Sheet-metal side guards on a tracked robot stand off from a frame plate, four points a side. Design the standoff.
- Frame plate: steel, 8 thick, with a 12.4 hole at each point.
- The guard's inner face is 39 mm outside the plate. The guard is 3 thick and held by an M6 × 12 button screw from outside.
- The nearest wheel's rim passes 20 mm from the standoff's axis.
- One standoff may have to take a 200 N knock on the guard alone, from any direction.
- The guard comes off for track service; the standoff stays on the frame.
- Mud and water; 480 a year.

The standoff stays when the guard comes off, so it is welded into the frame plate and only the guard's screw is undone. It is turned from 20 mm S355 bright bar, whose outside can stay as bought.

A 12 mm spigot locates it in the plate. It is 6 long in an 8 mm plate, so the weld at the back lies in a 2 mm recess and does not stand proud. The shoulder sets the 39 mm to the guard.

A sideways 200 N at the guard makes 7.8 N m at the spigot, or 46 MPa. The 20 mm body leaves 10 mm to the nearest wheel.

The M6 thread is 14 deep. The screw reaches 9 mm into it, so it clamps the guard before it can bottom.

The model, in CadQuery:

```python
"""Guard standoff."""

import cadquery as cq

PITCH = 1
TRACK_X = 375
FRAME_AT = 35
FRAME_T = 8
GUARD_X = 460
GUARD_T = 3
STANDOFF_D = 20
STANDOFF_SPIGOT = 12

length = GUARD_X - GUARD_T - TRACK_X - FRAME_AT - FRAME_T

body = cq.Workplane("XY").circle(STANDOFF_D / 2).extrude(length).faces(">Z").edges().chamfer(0.5)
spigot = cq.Workplane("XY").circle(STANDOFF_SPIGOT / 2).extrude(2 - FRAME_T).faces("<Z").edges().chamfer(0.5)

# Blind tapped hole; the tap drill runs three pitches further.
result = (
    body.union(spigot)
    .faces(">Z")
    .workplane(origin=(0, 0, length))
    .cboreHole(6 - PITCH, 6, 14, 14 + 3 * PITCH)
)
```
